- Takes current from a breaker's overload sensor to the upper wire terminal.
- Datum: the point where the terminal screw's tip presses on this piece's front; x forward, y up toward the wire.
- A sliding cage, 9 mm wide inside, squeezes the wire against the back with about 2 kN.
- The wire enters from above; the case mouth begins at y 8.
- The sensor's holder is soldered on from below: its flat face lies at y -7.95, from x -32 to -23.6.
- A setting screw stands at x -29.4 in a collar of 1.3 mm radius, which must stay free.
- The case can grip the piece between x -19.8 and -2.6.
- 5 A continuously, 10 kA briefly.
- Needed: 400,000 a year.

The clamp needs an upright tongue and the sensor a level shelf, so the piece is an L, stamped from copper strip 8 x 1.2 mm. The width leaves 0.5 mm on each side in the cage, and 9.6 mm² carries 5 A with almost no loss.

The upright reaches 7.5 mm above the screw, just inside the mouth. Three grooves across its back, 0.8 mm wide, 0.2 mm deep and 2.7 mm apart, bite the strands. The bend has an inside radius of 1.2 mm, equal to the thickness.

The shelf runs back to x -27. That gives the holder 3.4 mm of soldered overlap and stays 1.1 mm clear of the setting screw's collar. A 1.6 mm pilot hole in the shelf locates the strip in the die. Silver plating keeps the clamped face conducting.

CAD program (build123d, mm):

```python
"""Bracket.

The brief's datum, where the screw's tip presses, lies here at (30.6, 33.5, 0); x runs forward and y up, as in the brief.
"""

from build123d import *

TERMINAL = 33.5
STRIP_W = 10
TONGUE_W = 8
TONGUE_T = 1.2
TONGUE = 30
TONGUE_END = 41
SERRATION, SERRATIONS = (0.8, 6), (-2.7, 0, 2.7)
BIMETAL_FOOT = 3.6
BRACKET_LEG = 26.15
PILOT_D = 1.6
BRACKET_PATH = [(TONGUE, TONGUE_END), (TONGUE, BRACKET_LEG), (BIMETAL_FOOT, BRACKET_LEG)]
BRACKET_PILOT = (1, (23, BRACKET_LEG))


def strip(path, thickness, width=STRIP_W, radius=None):
    """Strip bent along a centre line."""
    with BuildPart() as part:
        with BuildSketch():
            with BuildLine():
                FilletPolyline(*path, radius=(radius or thickness) + thickness / 2) if len(path) > 2 else Line(*path)
            trace(line_width=thickness)
        extrude(amount=width / 2, both=True)
    return part.part


def pilot_hole(path, leg, place):
    along = Vector(path[leg + 1]) - Vector(path[leg])
    with Locations(Plane(place, z_dir=along.cross(Vector(0, 0, 1)))):
        add(Pos(0, 0, -1) * Solid.make_cylinder(PILOT_D / 2, 2), mode=Mode.SUBTRACT)


path = BRACKET_PATH
pilot = BRACKET_PILOT
up = 1

with BuildPart() as part:
    add(strip(path, TONGUE_T, TONGUE_W))
    pilot_hole(path, *pilot)
    with BuildSketch(Plane.YZ.offset(TONGUE - TONGUE_T / 2)):
        with Locations(*[(up * TERMINAL + y, 0) for y in SERRATIONS]):
            Rectangle(*SERRATION)
    extrude(amount=0.2, mode=Mode.SUBTRACT)

result = part.part
```
